- One sits on each end of a toy's crankshaft; its ball stud pushes the upper body round by 15° each way.
- Datum: the waist axis, x outward along the shaft.
- Shaft: 3 mm steel to x = 18.2, then a knurled 2.5 mm tip to 21.5.
- Ball: centre at x = 28, 7.5 mm off the shaft's axis. Its knurled steel shank is 2.5 mm thick and ends at x = 18.
- Room: gearbox face at x = 14.1, with wire hooks on it out to 16.5 beside the hub. Ribs of the body start at x = 26.5, and at full twist a corner of them comes in to 24.6.
- Load in running: 70 mN m at most.
- Worst load: 34 N on the ball, square to the line from the waist axis to it, when a child twists the body at dead centre.
- 68 rpm, both directions. 400,000 a year.

At dead centre nothing slips, so the twist sizes this piece. The 34 N acts about 8.8 mm from the root of the web between hub and stud, a moment of 300 N mm. A web 2.4 mm wide and 6 mm deep has a section modulus of 14.4 mm³ and sees 21 MPa, without counting the disc. Nylon bears that and grips both knurls, so it is moulded in one piece.

- A disc 2 mm thick and 10.3 mm in radius joins hub and stud.
- The web stands out equally on both of its faces, from x = 17.5 to 23.5. That leaves 1 mm over the wire hooks and gives the stud 5.5 mm of grip.
- The hub starts 0.25 mm off the gearbox. Its stepped bore stops on the shaft's shoulder, which sets the depth of pressing.

The part in build123d (millimetres):

```python
"""Crank. z is the brief's x, the distance from the waist axis; the ball stud stands on +X."""

import math
from build123d import *

TWIST = 15
DRAFT = 1
FINE_DRAFT = 0.6  # web and bosses; the bores are straight
PRESS = 0.06  # interference on the blank of a knurled pin or shaft; the knurl's crests add 0.15
LEAD_IN = 0.3  # chamfer at the mouth of a bore
PIN_D = 2
BOX_IN = 12.6
BOX_T = 1.5
BOX_OUT = BOX_IN + BOX_T
HUB_X = BOX_OUT + 0.25
SHAFT_D = 3
SHAFT_STEP = 18.2
TIP_D = 2.5
BALL_X = 28
STUD_D = 2.5
STUD_OUT = 4.5
THROW = BALL_X * math.tan(math.radians(TWIST))
CRANK_R, CRANK_FACE, CRANK_T = THROW + 2.8, BALL_X - STUD_OUT - 2, 2  # the crank's disc
CRANK_WEB = (2.4, 6)  # width and depth of the web from hub to stud: at dead centre the two cranks share a forced twist of 2 N m
STANDING = (Align.CENTER, Align.CENTER, Align.MIN)


def tan(angle):
    return math.tan(math.radians(angle))


def outline(corners, plane=Plane.XY, grow=0.0):
    """A closed wire through corners (x, y) or (x, y, radius), pushed outward by grow."""
    points = [Vector(*c[:2]) for c in corners]
    sense = math.copysign(1, sum(a.cross(b).Z for a, b in zip(points, points[1:] + points[:1])))
    stops = []
    for k, p in enumerate(points):
        come, go = (p - points[k - 1]).normalized(), (points[(k + 1) % len(points)] - p).normalized()
        turn = math.atan2(come.cross(go).Z, come.dot(go))
        p += (come + go).normalized().cross(Vector(0, 0, sense)) * (grow / math.cos(turn / 2))
        if len(corners[k]) > 2:
            radius = max(corners[k][2] + grow * math.copysign(1, turn * sense), 0.2)
            back = radius * math.tan(abs(turn) / 2)
            stops.append([p - come * back, p + (go - come).normalized() * (radius / math.cos(turn / 2) - radius), p + go * back])
        else:
            stops.append([p])
    stops = [[plane.from_local_coords(p) for p in stop] for stop in stops]
    edges = []
    for stop, after in zip(stops, stops[1:] + stops[:1]):
        edges += [Edge.make_three_point_arc(*stop)] if len(stop) > 1 else []
        edges.append(Edge.make_line(stop[-1], after[0]))
    return Wire(edges)


def sketch(corners, plane=Plane.XY, grow=0.0):
    return Face(outline(corners, plane, grow))


def prism(corners, plane, height, draft=DRAFT, grow=0.0):
    """The outline, drawn from its plane over height (against the normal if negative) and narrowing by the draft."""
    with BuildPart() as feature:
        if draft:
            loft([sketch(corners, plane, grow), sketch(corners, plane.offset(height), grow - abs(height) * tan(draft))], ruled=True)
        else:
            extrude(sketch(corners, plane, grow), amount=height, dir=plane.z_dir)
    return feature.solid()


def oblong(x0, x1, y0, y1, *radius):
    return [(x, y, *radius) for x, y in ((x0, y0), (x1, y0), (x1, y1), (x0, y1))]


def taper(plane, first, second, length):
    with BuildPart(plane) as feature:
        if first == second:
            Cylinder(first, length, align=STANDING)
        else:
            Cone(first, second, length, align=STANDING)
    return feature.solid()


def peg(start, end, radius, draft=FINE_DRAFT):
    """A round boss or hole with this radius at its start, narrowing toward its end by the draft."""
    way = Vector(end) - Vector(start)
    return taper(Plane(start, z_dir=way), radius, radius - way.length * tan(draft), way.length)


def turned(corners, plane=Plane.XY):
    """A profile of (radius, height) corners, revolved about the plane's normal."""
    side = Plane(plane.origin, x_dir=plane.x_dir, z_dir=-plane.y_dir)
    with BuildPart() as feature:
        revolve(sketch(corners, side), Axis(plane.origin, plane.z_dir))
    return feature.solid()


def level(z):
    return Plane.XY.offset(z)


def lead_in(at, way, radius, deep=LEAD_IN):
    """The chamfer at the mouth of a hole that runs from at along way."""
    return taper(Plane(at, z_dir=way), radius + deep, radius - 0.05, deep + 0.05)


def bore(low, high, radius):
    return peg((0, 0, low), (0, 0, high), radius, 0)


def mouth(z, way, radius=PIN_D / 2, deep=LEAD_IN):
    return lead_in((0, 0, z), (0, 0, way), radius - PRESS / 2, deep)


def tip_bore(start, end):
    """The bore of a crank whose inner face is at start: it grips a shaft's end and its knurled tip, and stops on their step."""
    step = start + SHAFT_STEP - HUB_X
    return [bore(start, step, (SHAFT_D - PRESS) / 2), bore(step, end, (TIP_D - PRESS) / 2), mouth(start, 1, SHAFT_D / 2)]


top, back, (wide, deep) = BALL_X - STUD_OUT, CRANK_FACE - CRANK_T, CRANK_WEB
with BuildPart() as crank:
    add(turned([(0, HUB_X), (3.3, HUB_X), (3.4, back), (CRANK_R, back), (CRANK_R, CRANK_FACE), (0, CRANK_FACE)]))
    for start, end in ((CRANK_FACE, top), (back, top - deep)):  # the stud's boss and the web, on both faces
        add(peg((THROW, 0, start), (THROW, 0, end), 2.7))
        add(prism(oblong(TIP_D / 2 + 0.4, THROW, -wide / 2, wide / 2), level(start), end - start, FINE_DRAFT))
    add(peg((THROW, 0, top - deep), (THROW, 0, top), (STUD_D - PRESS) / 2, 0), mode=Mode.SUBTRACT)
    add([*tip_bore(HUB_X, top), lead_in((THROW, 0, top), (0, 0, -1), STUD_D / 2 - PRESS / 2)], mode=Mode.SUBTRACT)

result = crank.part
```
